We need a rain cap for the joint where a drone's body tube meets its end bulkhead. Measure from the middle of the tube's end, with z up and "out" away from the tube. The tube is 100 wide and 68 high with 18 mm corners, so its roof is at z 34. The bulkhead's top is at z 35. Its front face is flat for 27 mm to each side, 14 mm out, and has four 1.7 mm pilots, 7 deep, at x ±7.5 and ±22.5, z 31.5. They suit 2.2 x 6.5 mm thread-forming screws. At one end of the aircraft a boom passes overhead, with its underside at z 45.5. The cap carries only rain, wind and handling. We build 120 a year and have no money for moulds.

Water must not stand on the joint, so the cap covers it from 16 mm outside the tube's end to 8 mm over the roof. It is 86 mm wide. The top is flat for 48 mm and then slopes to both sides, which sheds rain past the roof's flat part. At 6 mm high it ends at z 41, 4.5 mm under the boom.

The cap's underside is level at z 35, 1 mm above the roof, and water that lies on the roof would creep through an open slot of this height to the joint. So a strip of soft closed-cell foam, 70 long, 3 wide and 2 thick, is stuck under the cap's edge over the roof, on the 3 mm rim behind the pocket. The roof's flat part is 64 mm wide; there the strip is pressed to 1 mm, and it reaches 3 mm further at each end, to where the roof falls away and water runs off. The cap is held down against the foam while its screws are tightened.

Sintered PA12 needs no mould, and the load asks for nothing stronger. A pocket 4 mm deep leaves a 2 mm roof and saves weight; it is open below, so the powder falls out.

A 2 mm lip hangs over the bulkhead's front face and takes the four screws through 2.6 mm holes. Each 6.5 mm screw then bites 4.5 mm, and no hole goes through the cap's top.

The part in CadQuery (millimetres):

```python
"""Crest. Rain cap over the joint of bulkhead and tube. A foam strip, stuck under its edge over the roof, shuts the slot there."""

import cadquery as cq

TAPPING_CLEAR = 2.6
BULK_TOP = 35
FLANGE_MID = 14
FLANGE_FLAT = 27
CREST_BASE, CREST_TOP, CREST_H, CREST_LAP, CREST_LIP = 43, 24, 6, 8, 2
CREST_SCREWS, CREST_SCREW_Z = (-22.5, -7.5, 7.5, 22.5), 31.5


def across(y):
    """The workplane at y, in which a sketch has x and z; it looks toward -y."""
    return cq.Workplane("XZ", origin=(0, y, 0))


crest = (
    across(CREST_LAP)
    .polyline([
        (-CREST_BASE, BULK_TOP),
        (CREST_BASE, BULK_TOP),
        (CREST_BASE, BULK_TOP + 1),
        (CREST_TOP, BULK_TOP + CREST_H),
        (-CREST_TOP, BULK_TOP + CREST_H),
        (-CREST_BASE, BULK_TOP + 1),
    ])
    .close()
    .extrude(CREST_LAP + FLANGE_MID + CREST_LIP)
    .edges("|X and >Z")
    .chamfer(1.5)
)

hollow = (
    cq.Workplane("XY", origin=(0, (CREST_LAP - FLANGE_MID - CREST_LIP) / 2, BULK_TOP))
    .box(2 * CREST_TOP - 4, CREST_LAP + FLANGE_MID - 4, CREST_H - 2, centered=(True, True, False))
)

lip = (
    across(-FLANGE_MID)
    .center(0, CREST_SCREW_Z + 0.5)
    .rect(2 * FLANGE_FLAT - 1, 9)
    .extrude(CREST_LIP)
    .edges("|Y")
    .fillet(2)
)
screws = (
    across(-FLANGE_MID)
    .pushPoints([(x, CREST_SCREW_Z) for x in CREST_SCREWS])
    .circle(TAPPING_CLEAR / 2)
    .extrude(CREST_LIP)
)

result = crest.cut(hollow).union(lip.cut(screws))
```
